In the foot of a small desk robot, one part has to hold the battery down and guide the leads that rise into the turning body. Heights are from the desk, x and y from the turning axis.

- Battery: 37 (x) by 68 (y), centred at x = -28.7, top at 23.4; some packs are 1.5 higher. A soft foam cushion, 10 x 26 x 6, lies on it at x = -25.
- Foot: two posts at (-6.3, ±16), tops at 23.4, piloted for 2.5 mm screws.
- Yaw servo: case top at 29.6, from x = -9.5 to 24.5, 20 wide.
- Turning parts: a hub of radius 10.7 in the middle, a ceiling at 45.6, and a ring of inner radius 34.8 that must pass down over your part.
- Leads: three flat ones, 1.6 thick, on edge. They come up near (10, 24), are tied at (1.5, 27), and roll in a U-turn as the body turns 165° each way.

We need 10,000 a year, for indoor use.

The leads need a smooth round track and the battery needs a lid, and both lie in the same place, so one PC-ABS moulding does both. The tray has a radius of 34, which leaves 0.8 to the ring that passes over it. Its centre hole of 23 leaves 0.8 round the hub. The rim ends at 45.0, 0.6 under the ceiling, so a lead can't climb out.

Screw heads would catch the leads, so they sit in wells that run down to the two posts, with 2 mm of plastic under each head. Two ribs press the foam from 6 to 4.4; a pack 1.5 higher squeezes it to 2.9 and doesn't lift the tray. A third rib rests on the servo and props the side away from the screws.

One corner is cut away where the leads come up. A finger 4 wide reaches into that gap for the cable tie. The mould parts under the tray, so the track has no parting line.

The part in CadQuery (millimetres):

```python
"""Battery keeper. It holds the battery down, and its top is the smooth tray in which the leads roll as the body turns."""

import math
import cadquery as cq

WALL = 2.2
DRAFT, LEAST_DRAFT = 1, 0.6
CORNER, THIN_CORNER = 1, 0.8  # inside radii: between full walls, and between thinner ones
CLEAR = 2.8
COUNTERBORE = 5.4
RIB = 1.3
SERVO_L = 34
SERVO_D = 23
SERVO_NOSE = 9.5
SERVO_TAIL = SERVO_L - SERVO_NOSE
FOOT_Z = 2.2
FLOOR_Z = FOOT_Z + WALL
YAW_SERVO_Z = FLOOR_Z + WALL + SERVO_D
BATTERY_H = 19
BATTERY_TOP = FLOOR_Z + BATTERY_H
CUSHION_SIZE = (10, 26, 6)
CUSHION_SQUEEZE = 1.6
KEEPER_T, KEEPER_SCREWS = 2, [(-6.3, -16), (-6.3, 16)]
TRAY_Z, TRAY_R, TRAY_HOLE, TRAY_RIM, TRAY_WALL = 35.6, 34, 23, 9.4, 1.6  # the keeper's top is the tray of the yaw loop
TRAY_NOTCH = (-3, 19)  # its corner; here the leads come up
TIE_FINGER = (4, 2.5)
FOOT_TIE = (1.5, 27, TRAY_Z + 2.4)
TUBE_D = 8


def slope(angle):
    return math.tan(math.radians(angle))


def pin(spot, d, tip, root, draft=LEAST_DRAFT):
    """A boss or a cored hole along z: d across at its tip, growing with the draft toward its root."""
    length = root - tip
    return cq.Workplane(obj=cq.Solid.makeCone(d / 2, d / 2 + length * slope(draft), length, cq.Vector(*spot, tip)))


def pad(spot, length, width, tip, root, draft=LEAST_DRAFT):
    """A rib or a window along z, drafted like a pin."""
    grow = 2 * abs(root - tip) * slope(draft)
    return (
        cq.Workplane("XY", origin=(*spot, tip))
        .rect(length, width)
        .workplane(offset=root - tip)
        .rect(length + grow, width + grow)
        .loft(ruled=True)
    )


under = TRAY_Z - KEEPER_T
keeper = (
    cq.Workplane("XZ")
    .polyline([
        (TRAY_HOLE / 2, under),
        (TRAY_R, under),
        (TRAY_R - 0.2, TRAY_Z + TRAY_RIM),
        (TRAY_R - TRAY_WALL, TRAY_Z + TRAY_RIM),
        (TRAY_R - TRAY_WALL - 0.2, TRAY_Z),
        (TRAY_HOLE / 2, TRAY_Z),
    ])
    .close()
    .revolve(360, (0, 0, 0), (0, 1, 0))
    .edges("%CIRCLE")
    .edges(cq.selectors.RadiusNthSelector(1))  # the root of the rim
    .fillet(THIN_CORNER)
)

for spot in KEEPER_SCREWS:
    keeper = keeper.union(pin(spot, TUBE_D, BATTERY_TOP, under, DRAFT))
for s in (1, -1):  # ribs that press into the battery's cushion
    keeper = keeper.union(pad((-21.5, s * 10), 19, RIB, BATTERY_TOP + CUSHION_SIZE[2] - CUSHION_SQUEEZE, under))
# and one on the yaw servo
keeper = keeper.union(pad((SERVO_TAIL - 5, 0), RIB, 12, YAW_SERVO_Z, under))

# roots of posts and ribs; the tray's own circles are centred on the axis
keeper = (
    keeper.edges()
    .filter(lambda e: abs(e.Center().z - under) < 0.01 and math.hypot(e.Center().x, e.Center().y) > 1)
    .fillet(CORNER / 2)
)

notch = (TRAY_NOTCH[0] + TRAY_R / 2, TRAY_NOTCH[1] + TRAY_R / 2)
keeper = keeper.cut(pad(notch, TRAY_R, TRAY_R, under, TRAY_Z + TRAY_RIM + 1))
# the leads are tied to this finger
keeper = keeper.union(pad((FOOT_TIE[0] - 1, FOOT_TIE[1]), 9, TIE_FINGER[0], TRAY_Z, under))

for spot in KEEPER_SCREWS:
    keeper = keeper.cut(pin(spot, COUNTERBORE, BATTERY_TOP + KEEPER_T, TRAY_Z + 1, DRAFT))
keeper = keeper.cut(
    cq.Workplane("XY", origin=(0, 0, BATTERY_TOP))
    .pushPoints(KEEPER_SCREWS)
    .circle(CLEAR / 2)
    .extrude(TRAY_Z - BATTERY_TOP)
)

result = keeper
```
